This piece closes a CF40 port on a vacuum chamber and carries a coaxial connector and two water tubes. Sizes run from the centre of the sealing face, z towards the air.

- ISO 3669: 69.85 across, 12.7 thick, six M6 bolts on 58.7. Gasket recess 48.3; knife tip on 41.9, 0.65 deep; 2 mm copper gasket.
- Two 4.76 mm tubes pass through at x = 9.7, y = ±11.2, joined vacuum-tight by capillary filler.
- Connector at x = -12.7, y = 0, entering from the air side: a 13.95 shank down to z = 2.5, then a 12.55 lip to z = 1.7, welded there from the vacuum side.
- 100 N sideways on the connector at z = 48.5.
- Bakes at 450 °C; helium leak under 1e-9 mbar l/s.
- Leak testers need a way to get helium to the gasket.
- 300 a year.

The port fixes the outline; most of the free choices are inside the knife edge. It is 304, turned from bar, with the knife edge cut in the same chucking as its recess so that they run true.

The floor inside the edge is 1.2 mm deep. Tube holes are 4.9 mm, a 0.07 mm gap a side for the filler, with a small lead-in.

The connector's bore is 14 mm from the air side and stops at z = 2.5, leaving a ledge with a 12.6 mm hole. A 13.5 mm spot face thins the ledge to 0.8 mm, light enough for a small weld bead, and sinks the seam to z = 1.7. The tightened gasket's face lies at z = 1.0, so the bead stays clear.

The 100 N load puts 38 N/mm on the seam and about 160 MPa in this lip, below 304's yield of about 205.

Two radial grooves, 2.5 wide and 0.5 deep, run between bolt holes and lead helium to the gasket.

CAD program (CadQuery, mm):

```python
"""Flange."""

from math import radians, tan
import cadquery as cq

FLANGE_D, FLANGE_T, FLANGE_CHAMFER = 69.85, 12.7, 0.75
BOLT_N, BOLT_D, BOLT_CIRCLE = 6, 6.7, 58.7
RECESS_D, FLOOR_Z = 48.3, 1.2
KNIFE_D, KNIFE_Z, KNIFE_FLANK = 41.9, 0.65, 20
RECESS_LAND, LAND_FALL, RECESS_CORNER = 0.9, 0.06, 0.2  # the tool's tip, deeper than the gasket reaches
FLANK_Z = KNIFE_Z + ((RECESS_D - KNIFE_D) / 2 - RECESS_LAND) * tan(radians(KNIFE_FLANK))
RIM_GROOVE_R, RIM_GROOVE_DEPTH = 0.5, 0.2
LEAK_W, LEAK_DEPTH = 2.5, 0.5
TUBE_PITCH = 22.4
TUBE_DROP = 9.7
TUBE_HOLE_D, TUBE_SINK = 4.9, 0.2  # braze gap and its lead-in
TUBE_AT = [(TUBE_DROP, side * TUBE_PITCH / 2) for side in (-1, 1)]
COAX_AT = (-12.7, 0)
LIP_SEAT_D = 12.6
WELD_SINK_D = 13.5
WELD_Z = FLOOR_Z + 0.5
COAX_HOLE_D = 14
LIP_Z = 2.5
EDGE = 0.2


def rim(part, d, *heights):
    """The round edges of diameter d at the given heights."""
    return part.edges("%CIRCLE").filter(
        lambda e: any(abs(2 * e.radius() - d) + abs(e.Center().z - z) < 0.001 for z in heights)
    )


# gasket recess with knife edge, and the groove round the rim
recess_profile = (
    cq.Sketch()
    .polygon([
        (0, 0), (RECESS_D / 2, 0), (RECESS_D / 2, FLANK_Z + LAND_FALL), (RECESS_D / 2 - RECESS_LAND, FLANK_Z),
        (KNIFE_D / 2, KNIFE_Z), (KNIFE_D / 2, FLOOR_Z), (0, FLOOR_Z), (0, 0),
    ])
    .vertices(">Y")
    .fillet(RECESS_CORNER)
    .reset()
)
recess = cq.Workplane("XZ").placeSketch(recess_profile).revolve(360, (0, 0, 0), (0, 1, 0))
rim_groove = (
    cq.Workplane("XZ")
    .moveTo(FLANGE_D / 2 - RIM_GROOVE_DEPTH + RIM_GROOVE_R, FLANGE_T / 2)
    .circle(RIM_GROOVE_R)
    .revolve(360, (0, 0, 0), (0, 1, 0))
)
leak_grooves = cq.Workplane("XY").box(LEAK_W, FLANGE_D, LEAK_DEPTH, centered=(True, True, False))  # leak-check grooves

flange = (
    cq.Workplane("XY")
    .circle(FLANGE_D / 2)
    .extrude(FLANGE_T)
    .edges("%CIRCLE")
    .chamfer(FLANGE_CHAMFER)
    .cut(recess)
    .cut(rim_groove)
    .cut(leak_grooves)
)

flange = flange.faces(">Z").workplane().polarArray(BOLT_CIRCLE / 2, 0, 360, BOLT_N).hole(BOLT_D)
flange = rim(flange, BOLT_D, 0, FLANGE_T).chamfer(EDGE)

flange = flange.faces(">Z").workplane().pushPoints(TUBE_AT).hole(TUBE_HOLE_D)
flange = rim(flange, TUBE_HOLE_D, FLOOR_Z).chamfer(TUBE_SINK)

weld_sink = cq.Workplane("XY").moveTo(*COAX_AT).circle(WELD_SINK_D / 2).extrude(WELD_Z)
flange = (
    flange.faces(">Z")
    .workplane()
    .pushPoints([COAX_AT])
    .cboreHole(LIP_SEAT_D, COAX_HOLE_D, FLANGE_T - LIP_Z)
    .cut(weld_sink)
)
flange = rim(flange, LIP_SEAT_D, LIP_Z).chamfer(EDGE)

result = flange
```
